A balancer hangs from a hook that must turn freely, and one shaft joins hook and housing. With the housing's inner seat as datum, going up: a 16 mm bore runs for 19.5 mm, the hook's 16 mm socket begins at 20 mm and is 17 deep, and a 5 mm rivet crosses it at 29.5 mm. The seat is a 22 mm round recess, with 4 mm below it before the rope drum passes. The shaft goes in from inside the housing, turns in the greased bore with the hook, and has to bear 1,200 N in proof, and a blow of 4.5 kN if the main spring breaks and the fall arrest catches the load; 4,000 a year.

The simplest shaft that cannot pull out has a head inside the housing, so the load presses the head against the seat and no thread can work loose as the hook turns. It is turned from C45 and zinc-plated.

The head is 21 mm in diameter and 3 thick, which keeps 1 mm of the room above the drum. Its ring on the seat is about 145 mm², or 8 N/mm² at 1,200 N and 31 N/mm² in the blow.

The shank is 15.9 mm, a running fit in the bore and an easy one in the socket. It is 36.5 mm long and ends 0.5 mm short of the socket's floor, so that the rivet alone sets the hook's place. A 5.1 mm cross hole at 29.5 mm takes that rivet. The section left beside the hole is about 117 mm², stressed to 10 N/mm² in proof and 38 N/mm² in the blow, where C45 yields at about 300. Both ends are chamfered for assembly.

CAD program (FreeCAD, mm):

```python
"""Swivel shaft. Heights count up from the drum's axis; the housing's seat is at z = 84."""

import FreeCAD as App
import Part
from FreeCAD import Vector

BOSS_TOP = 103.5
SWIVEL_D, SWIVEL_SEAT, SEAT_D = 16, 84, 22
SOCKET_DEPTH = 17
RIVET_Z = 9.5
RIVET_D = 5


def stepped(steps, edge=0.4):
    """A shaft of steps (diameter, from, to), with both ends chamfered."""
    cylinders = [Part.makeCylinder(d / 2, z1 - z0, Vector(0, 0, z0)) for d, z0, z1 in steps]
    solid = cylinders[0].multiFuse(cylinders[1:]).removeSplitter()
    ends = (steps[0][1], steps[-1][2])
    rims = [e for e in solid.Edges if any(abs(e.CenterOfMass.z - z) < 1e-4 for z in ends)]
    return solid.makeChamfer(edge, rims)


HOOK_Z = BOSS_TOP + 0.5
SWIVEL_SHAFT = [(SEAT_D - 1, SWIVEL_SEAT - 3, SWIVEL_SEAT), (SWIVEL_D - 0.1, SWIVEL_SEAT, HOOK_Z + SOCKET_DEPTH - 0.5)]

shaft = stepped(SWIVEL_SHAFT)
rivet_hole = Part.makeCylinder(RIVET_D / 2 + 0.05, SEAT_D, Vector(0, -SEAT_D / 2, HOOK_Z + RIVET_Z), Vector(0, 1, 0))

result = shaft.cut(rivet_hole)
Part.show(result)
```
